Several slow control levers on a small helicopter turn about screws in aluminium parts. Each needs a bearing surface that stays free when the screw is tight.

- Lever: anodised aluminium, 5 mm thick, with a 4.5 mm reamed hole.
- Screw: M3, with a 7 mm washer under its head.
- The lever must stand 0.5 mm off the part behind it, and turn freely with the screw fully tightened.
- Motion: up to 22° each way, a few times a second at most.
- Radial load: up to 210 N with the servo stalled.
- No oiling; some dust.
- 200 a year, five in each machine.

The screw must clamp something other than the lever, so the bush is a little longer than the lever is thick. It is 5.6 mm overall: a 0.5 mm flange that holds the lever off its support, and a 5.1 mm body. That leaves 0.1 mm of end play under the washer.

The bush's end must stand a fully tightened screw. At 1.3 N m an M3 screw of class 8.8 pulls with about 2.2 kN. On a brass bush with chamfers at that end, the washer would bear on only 4.5 mm²: 490 MPa, where brass yields at about 300. The end would crush by about 0.1 mm, which is all the end play, and the lever could bind. A lower torque is no cure: at 0.5 N m the screw pulls with only about 0.83 kN, which at a friction of 0.15 holds the bush against 125 N, not 210 N; fully tightened it holds 330 N. The bush is therefore turned from hard-drawn phosphor bronze, which yields at about 400 MPa and slides as brass does, and has no chamfers at the washer's end, where only the burrs are taken off. The washer then bears on about 7.6 mm², with 290 MPa, so the end holds and the lever stays free. The screw gets threadlocker.

The body is 4.46 mm across, for 0.04 mm of running play, and the bore is 3.1 mm for the screw. A ball bearing would cost more and gain little at this speed. The bronze slides on anodised aluminium without oil, and 210 N on 4.46 × 5 mm presses with 9.4 MPa. The flange is 6.3 mm across, which gives the lever a shoulder all round its hole. The body's fit limits the tilt: 0.04 mm over 5 mm is half a degree, which closes the 0.5 mm gap only some 60 mm from the pivot. The levers that reach further are a pair, tied together, so that neither can tilt alone. The whole shape is turned from bar in one setting, so body and flange are square to each other.

The part in OpenSCAD (millimetres):

```openscad
// Pivot bush, of hard-drawn phosphor bronze. A screw and washer clamp it; a slow lever turns on it.

$fn = 96;

LEAD = 0.15; // chamfer
LEVER_T = 5;
BUSH_D = 4.5;
BUSH_FLANGE = 0.5;
BUSH_L = LEVER_T + 0.1;

bore_r = 1.55;
flange_r = 3.15;
body_r = BUSH_D / 2 - 0.02;
top = BUSH_FLANGE + BUSH_L;

rotate_extrude()
    polygon([
        [bore_r, LEAD],
        [bore_r + LEAD, 0],
        [flange_r - LEAD, 0],
        [flange_r, LEAD],
        [flange_r, BUSH_FLANGE - LEAD],
        [flange_r - LEAD, BUSH_FLANGE],
        [body_r, BUSH_FLANGE],
        // no chamfers here: the washer needs the whole face
        [body_r, top],
        [bore_r, top]
    ]);
```
